Two of these blocks close the ends of a small hand-driven slide that focuses a camera. Each holds two guide rods and one end of the lead screw. Measure from the inner face, the bed's top and the middle plane.

- Rods: 6 mm, at 17.5 mm either side and 6 mm up. They enter 10.5 mm and must not shift.
- Screw: in the middle, 6 mm up. Its 4 mm journal runs in a dry flanged bush, 5.5 mm outside and 10 mm long, with a flange 8 x 1 mm. A shim 8 x 0.5 mm lies before the flange. At one end the journal passes right through to a knob, which starts 15.5 mm back.
- Bed: M4 threads 7.5 mm back and 9.5 mm either side.
- The carriage stops against the inner face. A plate on it then reaches 6 mm over the block, 15 mm above the bed.

The fitter must be able to set the screw's end play. Load 15 N down, 4 N along the screw. 400 a year.

Rods and screw must lie on one level, and the same block should serve both ends. I mill it from aluminium 6061-T6, 15 x 50 x 12 mm, symmetrical about its middle plane. All three seats are reamed from the inner face.

The rod seats are blind and reamed 11 mm deep, 0.5 mm further than the rods enter. An M2.5 set screw from above locks each rod, in the 3 mm of metal over it.

Flange and shim lie in a recess 8.5 mm wide and 2 mm deep. On the surface they would stand 1.5 mm proud and take that much travel at each end.

Two M4 cap screws hold the block down. Their heads sit in 4.5 mm deep counterbores: left on top, they would reach 16 mm and meet the plate that passes at 15. The 4.5 mm clearance holes let the fitter shift the block by 0.25 mm to set the end play before tightening. A 2.4 mm hole runs from the top to the bush's seat.

The model, in CadQuery:

```python
"""Focus end block."""

import cadquery as cq

block_l = 15
width = 50
block_h = 12
axis = 6
rod_y = 17.5
rod = 6
rod_in = 11
rod_screw = 2.5
bearing = (4, 5.5, 10)
flange = 8
block_y = 9.5
block_m = 4
block_sink = 4.5
JOURNAL_ROOM = 0.5
THRUST_SINK = 2
CHAMFER = 0.5
LEAD_IN = 0.3
BLOCK_SINK_D = 9.5
BLOCK_HOLE_D = 2.4
CLEAR = {2: 2.4, 2.5: 2.9, 3: 3.4, 4: 4.5, 5: 5.5, 8: 9}
REAM_STOCK = 0.2
REAM_RUN_OUT = 0.6
BOTH = (-1, 1)


def ream(x, y, d, depth):
    """Blind seats; the pilot goes a little deeper."""
    r = d / 2
    pilot = (d - REAM_STOCK) / 2
    return (
        cq.Workplane("XY")
        .polyline([
            (0, 0),
            (0, r + LEAD_IN),
            (LEAD_IN, r),
            (depth, r),
            (depth, pilot),
            (depth + REAM_RUN_OUT, pilot),
            (depth + REAM_RUN_OUT, 0),
        ])
        .close()
        .revolve(360, (0, 0, 0), (1, 0, 0))
        .translate((x, y, axis))
    )


middle = block_l / 2

end = (
    cq.Workplane("XY")
    .box(block_l, width, block_h, centered=(False, True, False))
    .faces(">Z").edges().chamfer(CHAMFER)
)

# Rod seats
for j in BOTH:
    end = end.cut(ream(0, j * rod_y, rod, rod_in))

# Thrust recess, bearing seat and journal hole
bore = cq.Workplane("YZ", origin=(0, 0, axis))
end = (
    end.cut(bore.circle((flange + JOURNAL_ROOM) / 2).extrude(THRUST_SINK))
    .cut(ream(THRUST_SINK, 0, *bearing[1:]))
    .cut(bore.circle((bearing[0] + JOURNAL_ROOM) / 2).extrude(block_l))
)

# Block screws, middle hole and rod screws, all from the top
end = (
    end.faces(">Z").workplane(origin=(middle, 0, block_h))
    .pushPoints([(0, j * block_y) for j in BOTH])
    .cboreHole(CLEAR[block_m], BLOCK_SINK_D, block_sink)
    .faces(">Z").workplane(origin=(middle, 0, block_h))
    .hole(BLOCK_HOLE_D, block_h - axis)
    .faces(">Z").workplane(origin=(middle, 0, block_h))
    .pushPoints([(0, j * rod_y) for j in BOTH])
    .hole(rod_screw, block_h - axis)
)

result = end
```
